- Holds the power and antenna parts at a racing drone's tail, and anchors its canopy.
- Datum: craft centre on the deck's top, y rearward.
- Battery plug: 15.6 x 8.1 mm at y 43.4, standing 7.5 mm high. Two 2.2 mm tapping screws beside it, at x ±10, reach 5.5 mm up.
- Capacitor: upright can, up to 10.5 mm in diameter, at y 28.3.
- Antenna: 3.5 mm upright stem at y 36.3, its foot at z 3.
- Canopy catch: 5 mm shank along y at z 14, ending at y 46.9. From there to y 50.4 it is flattened to 2.1 mm; the flats lie level when locked and upright when open. It leaves upward.
- Canopy tail: inner walls at x ±12.4, 8.9 mm clear height there. It must shut centred.
- Air lifts the catch with about 4 N.
- 3,000 a year.

Four parts crowd into about 27 mm of deck, so one moulding in glass-filled nylon holds them all. Its sockets run into each other and stiffen one another.

A sleeve with about 1.7 mm of wall surrounds the plug. The plug's own two screws bite into 1.7 mm pilots, 6.2 mm deep, and so hold plug and mount together. The capacitor stands in a 10.6 mm cradle, 5 mm high. The antenna sits in a 6 mm post up to z 11. Both fit loosely, so a bead of silicone fixes each; it peels off for a change.

Behind the plug rises a 1.6 mm plate with a 5.3 mm eye. A slot, 3.6 mm wide, opens it upward. The level flats are 5 mm broad and stay in; turned upright they are 2.1 mm and pass.

The screw bosses end in cones. They lead the canopy's walls in and centre it within about 0.25 mm a side.

The part in build123d (millimetres):

```python
"""Rear mount. Here z counts from the underside of the battery strap, so the deck's top, the brief's z 0, is at z 13; x and y are as in the brief."""

from math import radians, tan
from build123d import *

STRAP_T, PAD_T, BOTTOM_T, ARM_T, MIDDLE_T = 1, 3, 2, 5, 2
BOTTOM_Z = STRAP_T + PAD_T
ARM_Z = BOTTOM_Z + BOTTOM_T
ARM_TOP = ARM_Z + ARM_T
DECK = ARM_TOP + MIDDLE_T
INNER_R = 1.2
DRAFT = 1
PILOT_D = 1.7
CATCH_Z = 27
CATCH_SHANK = 5
CATCH_PLAY = 0.3
PLUG_Y = 43.4
PLUG_W = 15.6
PLUG_T = 8.1
PLUG_SCREW_X = 10
PLUG_TOP = 20.5
PLUG_PLAY = 0.3
SLEEVE_WALL, REAR_BOSS_D, PLUG_PILOT = 1.6, 4.4, 6.2
GUIDE_Z, GUIDE_W, GUIDE_H = 19.3, 1, 2  # a cone on each boss leads the canopy in as it shuts
EYE_OUTLINE = [(6.2, PLUG_TOP - 1), (5.4, CATCH_Z + 1), (3.8, CATCH_Z + 3.6)]
EYE_SLOT = [(1.8, CATCH_Z), (1.85, CATCH_Z + 3), (2.45, CATCH_Z + 4)]  # with a lead-in
CAPACITOR_D = 10
CAPACITOR_Y = 28.3
CRADLE_H = 5
CAN_D = CAPACITOR_D + 0.5  # the standard 10 x 16 can at its largest, over the sleeve
ANTENNA_Y, ANTENNA_STEM, ANTENNA_Z, ANTENNA_POST_D, ANTENNA_POST_TOP = 36.3, 3.5, 16, 6, 24


def both_sides(half):
    """A closed outline from its +x half."""
    return half + [(-x, y) for x, y in reversed(half) if x]


def turned(profile):
    """A solid of revolution about z from (radius, height) corners."""
    with BuildPart() as part:
        with BuildSketch(Plane.XZ):
            Polygon(*profile, align=None)
        revolve(axis=Axis.Z)
    return part.part


def pin(d, height, plane, draft=DRAFT):
    """A round boss or core pin that narrows by its draft."""
    return Solid.make_cone(d / 2, d / 2 - height * tan(radians(draft)), height, plane)


def level(z, x=0, y=0):
    return Plane(origin=(x, y, z))


EYE_Y = (PLUG_Y + (PLUG_T + PLUG_PLAY) / 2, PLUG_Y + (PLUG_T + PLUG_PLAY) / 2 + SLEEVE_WALL)


def eye_bore():
    return Solid.make_cylinder((CATCH_SHANK + CATCH_PLAY) / 2, 10, Plane((0, EYE_Y[0] - 0.5, CATCH_Z), z_dir=(0, 1, 0)))


def rear_pilots():
    return [pin(PILOT_D, PLUG_PILOT, level(DECK, x, PLUG_Y), DRAFT / 2) for x in (PLUG_SCREW_X, -PLUG_SCREW_X)]


width, depth, height = PLUG_W + PLUG_PLAY, PLUG_T + PLUG_PLAY, PLUG_TOP - DECK
with BuildPart() as eye:
    with BuildSketch(Plane.XZ.offset(-EYE_Y[1])):
        Polygon(*both_sides(EYE_OUTLINE), align=None)
        Polygon(*both_sides(EYE_SLOT), align=None, mode=Mode.SUBTRACT)
    extrude(amount=SLEEVE_WALL, dir=(0, -1, 0))
    for y, inward in zip(EYE_Y, (1, -1)):
        split(bisect_by=Plane((0, y, PLUG_TOP), z_dir=(0, inward, -tan(radians(0.6 * DRAFT)))))
with BuildPart() as mount:
    with BuildSketch(level(DECK, 0, PLUG_Y)):
        RectangleRounded(width + 2 * SLEEVE_WALL + 0.2, depth + 2 * SLEEVE_WALL + 0.2, 2.5)
    extrude(amount=height, taper=DRAFT / 2)
    neck = REAR_BOSS_D / 2 - (GUIDE_Z - DECK) * tan(radians(DRAFT / 2))
    with Locations((PLUG_SCREW_X, PLUG_Y), (-PLUG_SCREW_X, PLUG_Y)):
        add(turned([(0, DECK), (REAR_BOSS_D / 2, DECK), (neck, GUIDE_Z), (neck - GUIDE_W, GUIDE_Z + GUIDE_H), (0, GUIDE_Z + GUIDE_H)]))
    add(pin(CAPACITOR_D + 2.6, CRADLE_H, level(DECK, 0, CAPACITOR_Y)))
    add(pin(ANTENNA_POST_D, ANTENNA_POST_TOP - DECK, level(DECK, 0, ANTENNA_Y), DRAFT / 2))
    add(eye.part)
    with BuildSketch(level(DECK, 0, PLUG_Y)):
        RectangleRounded(width - 0.15, depth - 0.15, INNER_R)
    extrude(amount=height, taper=-DRAFT / 2, mode=Mode.SUBTRACT)
    add(pin(CAN_D + 0.1, ANTENNA_POST_TOP - DECK, level(DECK, 0, CAPACITOR_Y), -DRAFT / 2), mode=Mode.SUBTRACT)
    add(pin(ANTENNA_STEM + 0.1, ANTENNA_POST_TOP - ANTENNA_Z, level(ANTENNA_Z, 0, ANTENNA_Y), -DRAFT / 2), mode=Mode.SUBTRACT)
    add(pin(ANTENNA_STEM - 0.5, ANTENNA_Z - DECK - 1.2, level(DECK, 0, ANTENNA_Y)), mode=Mode.SUBTRACT)
    add([eye_bore(), *rear_pilots()], mode=Mode.SUBTRACT)

result = mount.part
```
